Needed 3,000 times a year, this core carries the flux and the winding of a 50 Hz, 12-pole alternator, around a rotor 78.6 mm across that must keep at least 0.6 mm of running gap. It is 105 mm long and shrinks into an aluminium housing bored 128 mm, where it must stay tight at 120 °C and hold 70 N m; at half its length a screw with a dog 5.5 mm across enters 3.5 mm from outside as a second lock. The winding has 27 coils in two layers, each coil spanning two teeth with 12 turns of three 0.95 mm wires, fed in from the bore over 0.2 mm slot insulation and closed in by wedges.

Alternating flux calls for thin sheet: 0.5 mm M400-50A, stamped and interlocked in the die.

Two layers of 27 coils need 27 slots. The teeth are 5 mm wide with parallel sides, so the steel section stays the same along each tooth and the slot widens outward, from 4.6 to 8.8 mm. Each slot has about 119 mm² for 24 × 3 × 0.71 = 51 mm² of copper, 43%. The mouth is 2.4 mm, enough to feed 0.95 mm wires singly, and the tooth tips beside it hold the wedge.

The bore is 80 mm, a gap of 0.7 mm. Outside, 128.2 mm gives 0.2 mm of interference. Even in a bore 0.04 mm large, aluminium lets go only after 0.16/(128 × 11×10⁻⁶) = 114 K, at about 130 °C.

The 5.6 mm hole for the dog is drilled behind a tooth, where there is steel beyond the yoke's 5.1 mm.

The part in CadQuery (millimetres):

```python
"""Stator core."""

from math import cos, radians, tan
import cadquery as cq

FRONT_BORE = 128
SLOTS, STACK_L, STATOR_BORE = 27, 105, 80
SHRINK = 0.2  # in an H7 bore of aluminium it stays tight to 130 C
TOOTH_W, TIP_H, YOKE_H, SLOT_MOUTH, SLOT_R = 5, 1, 5, 2.4, 1.2
DOG_HOLE, DOG_DEPTH, DOG_POINT = 5.6, 3.5, 1.7  # behind a tooth, the drill's point beyond the dog; it backs up the shrink fit
SLOT_TOP, SLOT_FLOOR = STATOR_BORE / 2 + TIP_H, FRONT_BORE / 2 - YOKE_H
STATOR_D = FRONT_BORE + SHRINK


def slot_half_width(x):
    """The teeth have parallel sides, so a slot widens outward."""
    half = radians(180 / SLOTS)
    return x * tan(half) - TOOTH_W / 2 / cos(half)


def slot_cutter():
    near, far = slot_half_width(SLOT_TOP), slot_half_width(SLOT_FLOOR)
    mouth = (
        cq.Workplane("XY")
        .center(STATOR_BORE / 2, 0)
        .rect(4 * TIP_H, SLOT_MOUTH)
        .extrude(STACK_L)
    )
    return (
        cq.Workplane("XY")
        .polyline([(SLOT_TOP, -near), (SLOT_FLOOR, -far), (SLOT_FLOOR, far), (SLOT_TOP, near)])
        .close()
        .extrude(STACK_L)
        .edges("|Z and >X")
        .fillet(SLOT_R)
        .union(mouth)
    )


def stator_stack():
    slot = slot_cutter().val()
    slots = (
        cq.Workplane("XY")
        .polarArray(0, 0, 360, SLOTS)
        .eachpoint(lambda loc: slot.moved(loc))
    )
    return (
        cq.Workplane("XY")
        .circle(STATOR_D / 2)
        .circle(STATOR_BORE / 2)
        .extrude(STACK_L)
        .cut(slots)
    )


dog_hole = (
    cq.Workplane("XY", origin=(-STATOR_D / 2, 0, STACK_L / 2))
    .polyline([(0, 0), (DOG_DEPTH + DOG_POINT, 0), (DOG_DEPTH, DOG_HOLE / 2), (0, DOG_HOLE / 2)])
    .close()
    .revolve(360, (0, 0, 0), (1, 0, 0))
)

result = stator_stack().cut(dog_hole)
```
